- Carries a robot's drive wheel on two 6011 bearings (55 × 90 × 18 mm) that sit on a fixed spindle.
- Datum: the wheel's mounting face, outboard positive.
- Bearings: −12 to +6 mm and +10 to +28 mm.
- Wheel: bore 110 mm, six 9 mm holes on a 130 mm circle. Its M8 screws reach 10 mm past the face.
- The wheel's hollow on the inboard side narrows from 160 mm across at its mouth to 158 mm.
- Load: 5.1 kN radial at the tread's middle, +16 mm, turning with respect to the part.
- Needed: 600 a year.

The load travels round the outer rings, so they would creep in a loose seat. I bore both seats to 89.97 mm for a press fit and grind them in one holding, so that they share an axis.

Between them a rib 4 mm wide, with an 84 mm bore, gives each outer ring a 3 mm shoulder. The body is 40 mm long and 109.94 mm across, which centres the wheel and leaves a 10 mm wall round the bearings.

The flange is 150 mm across, inside the wheel's hollow. At 12 mm it is thick enough for all 10 mm of the M8 thread.

C45 hollow bar suits this: little is bored away, and it grinds cleanly. The outer bearing takes most of the load, 5.1 × 19 / 22 = 4.4 kN.

The part in CadQuery (millimetres):

```python
"""Hub. Seats for two 6011 bearings.

z = 0 is the inboard end, and +z points outboard; the wheel's mounting face, the brief's datum, lies at z = 12.
"""

import cadquery as cq

BEARING_OUT = 90
BEARING_W = 18
HUB_L = 40
HUB_D = 110
HUB_FLANGE = 150
HUB_PCD = 130
HUB_SEAT = BEARING_OUT - 0.03  # N7
HUB_FLANGE_T = 12
HUB_SHOULDER = 84
HUB_PILOT = HUB_D - 0.06

r, seat, flange, shoulder = HUB_PILOT / 2, HUB_SEAT / 2, HUB_FLANGE / 2, HUB_SHOULDER / 2
result = (
    cq.Workplane("XZ")
    .polyline([
        (seat + 0.5, 0), (flange - 0.5, 0), (flange, 0.5), (flange, HUB_FLANGE_T), (r, HUB_FLANGE_T), (r, HUB_L - 1), (r - 1, HUB_L), (seat + 0.5, HUB_L), (seat, HUB_L - 0.5),
        (seat, HUB_L - BEARING_W), (shoulder, HUB_L - BEARING_W), (shoulder, BEARING_W), (seat, BEARING_W), (seat, 0.5),
    ])
    .close()
    .revolve(360, (0, 0, 0), (0, 1, 0))
    .cut(cq.Workplane("XY").polarArray(HUB_PCD / 2, 0, 360, 6).circle(8 / 2).extrude(HUB_L))
)
```
